- Job: the floor of a small quadcopter's frame, tying together four arms, eight posts, the camera's side plates and a video transmitter.
- Datum: aircraft centre, X to the side, Y to the tail, in mm.
- Four 5 mm thick arm roots lie on top and meet at the centre, each arm at 39.7° to the X axis. M3 screws from below pass at (±15.25, ±15.25), (±8, ±6.5) and (±6.5, ±32).
- M3 posts stand at (±15.25, ±47) and (±12.5, ±101).
- Two upright camera plates, 1.5 mm thick, stand at X = ±12. Each has a foot 9 mm long centred on Y = -88.
- The transmitter is centred on (0, 72), on a 20 mm square with M2 or a 30.5 mm square with M3.
- Loads: 16 N down on each post at Y = ±47; about 780 N of tension across X = 0, between Y = -38 and 38.
- Bare circuit boards sit close above.
- 1,500 a year.

The plate needs many accurate holes, low mass and no conduction under bare boards. I rout it from 2 mm phenolic laminate, which needs no tooling.

The bending case is two posts at one end, 15 mm beyond the screws at Y = 32: 2 x 16 x 15 = 480 N mm. The plate is 38 mm wide there, less two 3.2 mm holes, so the stress is 480 / 21 = 23 MPa. The tension across the middle adds 780 / (76 x 2) = 5 MPa. Both are modest for this laminate.

Around the arms the plate spreads into four shoulders that support each root to 33.5 mm from the centre. Towards nose and tail it narrows between the posts, and a triangular window and two slots at the nose take out more material.

The camera feet get slots 9.1 x 1.6 mm, which leaves 0.1 mm of play. Their ends are flat, so the foot locates on its full thickness; the cutter's radius goes into reliefs at the sides.

CAD program (FreeCAD, mm):

```python
"""Bottom plate."""

import math
import FreeCAD as App
import Part
from FreeCAD import Vector

DIAGONAL = 285
MOTOR_Y = 91
REACH = DIAGONAL / 2
ARM_ANGLE = math.degrees(math.asin(MOTOR_Y / REACH))
ROTORS = {"front left": (1, -1, -1, -23), "rear left": (1, 1, 1, -25), "rear right": (-1, 1, -1, -48), "front right": (-1, -1, 1, -22)}
CORNERS = [(side, end) for side, end, _, _ in ROTORS.values()]
PLATE_T = 2
CAMERA_T = 1.5
M3_CLEAR, M2_CLEAR = 3.2, 2.2
STACK = 30.5 / 2  # the standard 30.5 mm M3 stack pattern
END_POST, MID_POST = (12.5, 101), (STACK, 47)
OUTER_SCREW = (6.5, 32)
INNER_SCREW = (8, 6.5)
EAR_R = 4
NOTCH_X = 24  # where the front and rear arm of one side meet
CLAMP_REACH = 33.5  # along each arm
CAMERA_X = 12
FOOT_TAB, FOOT_TAB_L = -88, 9
TAB_PLAY = 0.1
TAB_RELIEF = 1.2
BOTTOM_NOSE = [(0, -104, 0), (7.5, -104, 3), (9.5, -105.3, 3), (16.5, -105.3, EAR_R), (16.5, -81, 1.5), (14.5, -79.5, 1.5), (14.5, -56, 3), (19, -51.5, 3)]
BOTTOM_TAIL = [(19, 58, 3), (14, 63.5, 4), (14, 75.5, 4), (18.5, 81, 4), (18.5, 91.5, 5), (15.8, 97, 4), (17, 105, EAR_R), (9.5, 105, 3), (6.5, 99.5, 4), (0, 99.5, 0)]
WAIST = 19
BOTTOM_WINDOW = [(0, -56, 1.5), (10, -42, 1.5), (-10, -42, 1.5)]
BOTTOM_SLOT = (6.5, -66, 18, 4)  # x, y, length, width
VIDEO_Y, VIDEO_PATTERNS = 72, ((20, M2_CLEAR), (2 * STACK, M3_CLEAR))  # the standard 20 mm M2 and 30.5 mm M3 video transmitter patterns


def outline(corners):
    """A face from corners (x, y, radius)."""
    points = [Vector(x, y, 0) for x, y, _ in corners]
    arcs = []
    for i, (_, _, r) in enumerate(corners):
        p = points[i]
        u = (points[i - 1] - p).normalize()
        v = (points[(i + 1) % len(points)] - p).normalize()
        half = u.getAngle(v) / 2
        tangent = r / math.tan(half)
        middle = (u + v).normalize() * (r / math.sin(half) - r)
        arcs.append((p + u * tangent, p + middle, p + v * tangent))
    edges = []
    for i, (start, middle, end) in enumerate(arcs):
        previous = arcs[i - 1][2]
        if previous.distanceToPoint(start) > 1e-6:
            edges.append(Part.LineSegment(previous, start).toShape())
        edges.append(Part.Arc(start, middle, end).toShape())
    return Part.Face(Part.Wire(edges))


def both_sides(half):
    """The corners of an outline that is symmetric about x = 0."""
    right = [c for c in half if c[0] > 0]
    return right + [(-x, y, r) for x, y, r in reversed(right)]


def four(point):
    return [(side * point[0], end * point[1]) for side, end in CORNERS]


def from_arm(along, across):
    """A point of the rear left arm, seen from the frame."""
    a = math.radians(ARM_ANGLE)
    return along * math.cos(a) - across * math.sin(a), along * math.sin(a) + across * math.cos(a)


def slot(length, width):
    """A round-ended slot along y."""
    r, y = width / 2, (length - width) / 2
    return Part.Face(Part.Wire([
        Part.LineSegment(Vector(r, -y, 0), Vector(r, y, 0)).toShape(),
        Part.Arc(Vector(r, y, 0), Vector(0, y + r, 0), Vector(-r, y, 0)).toShape(),
        Part.LineSegment(Vector(-r, y, 0), Vector(-r, -y, 0)).toShape(),
        Part.Arc(Vector(-r, -y, 0), Vector(0, -y - r, 0), Vector(r, -y, 0)).toShape(),
    ]))


def tab_slot(tab):
    """For a camera plate's tab, along y. Its ends are flat, and the cutter's radius goes into reliefs at the sides."""
    length, width = tab + TAB_PLAY, CAMERA_T + TAB_PLAY
    x, y, r = width / 2, length / 2, TAB_RELIEF / 2
    inner = y - TAB_RELIEF
    return Part.Face(Part.Wire([
        Part.Arc(Vector(x, -y, 0), Vector(x + r, -y + r, 0), Vector(x, -inner, 0)).toShape(),
        Part.LineSegment(Vector(x, -inner, 0), Vector(x, inner, 0)).toShape(),
        Part.Arc(Vector(x, inner, 0), Vector(x + r, y - r, 0), Vector(x, y, 0)).toShape(),
        Part.LineSegment(Vector(x, y, 0), Vector(-x, y, 0)).toShape(),
        Part.Arc(Vector(-x, y, 0), Vector(-x - r, y - r, 0), Vector(-x, inner, 0)).toShape(),
        Part.LineSegment(Vector(-x, inner, 0), Vector(-x, -inner, 0)).toShape(),
        Part.Arc(Vector(-x, -inner, 0), Vector(-x - r, -y + r, 0), Vector(-x, -y, 0)).toShape(),
        Part.LineSegment(Vector(-x, -y, 0), Vector(x, -y, 0)).toShape(),
    ]))


def clamp_flank():
    """The plate's edge along the arm roots, from front arm to rear arm."""
    bend, end = from_arm(26, -8.2), from_arm(CLAMP_REACH, -6.7)
    return [(end[0], -end[1], 0.5), (bend[0], -bend[1], 18), (NOTCH_X - 0.5, 0, 8), (*bend, 18), (*end, 0.5)]


def clamp_edge_y(x):
    """Where the edge that crosses an arm passes x."""
    a = math.radians(ARM_ANGLE)
    return (CLAMP_REACH - x * math.cos(a)) / math.sin(a)


def hole(x, y, d):
    return Part.makeCylinder(d / 2, PLATE_T, Vector(x, y, 0))


POSTS = four(END_POST) + four(MID_POST)
STACK_HOLES = four((STACK, STACK))
ARM_SCREWS = four(OUTER_SCREW) + four(INNER_SCREW)

shoulder = clamp_edge_y(WAIST)
edge = BOTTOM_NOSE + [(WAIST, -shoulder, 2)] + clamp_flank() + [(WAIST, shoulder, 2)] + BOTTOM_TAIL
thickness = Vector(0, 0, PLATE_T)
plate = outline(both_sides(edge)).extrude(thickness)

openings = [outline(BOTTOM_WINDOW)]
for side in (1, -1):
    openings.append(slot(*BOTTOM_SLOT[2:]).translated(Vector(side * BOTTOM_SLOT[0], BOTTOM_SLOT[1], 0)))
    openings.append(tab_slot(FOOT_TAB_L).translated(Vector(side * CAMERA_X, FOOT_TAB, 0)))
cutters = [face.extrude(thickness) for face in openings]

cutters += [hole(x, y, M3_CLEAR) for x, y in POSTS + STACK_HOLES + ARM_SCREWS]
for pitch, d in VIDEO_PATTERNS:
    cutters += [hole(x, VIDEO_Y + y, d) for x, y in four((pitch / 2, pitch / 2))]

result = plate.cut(cutters)
Part.show(result)
```
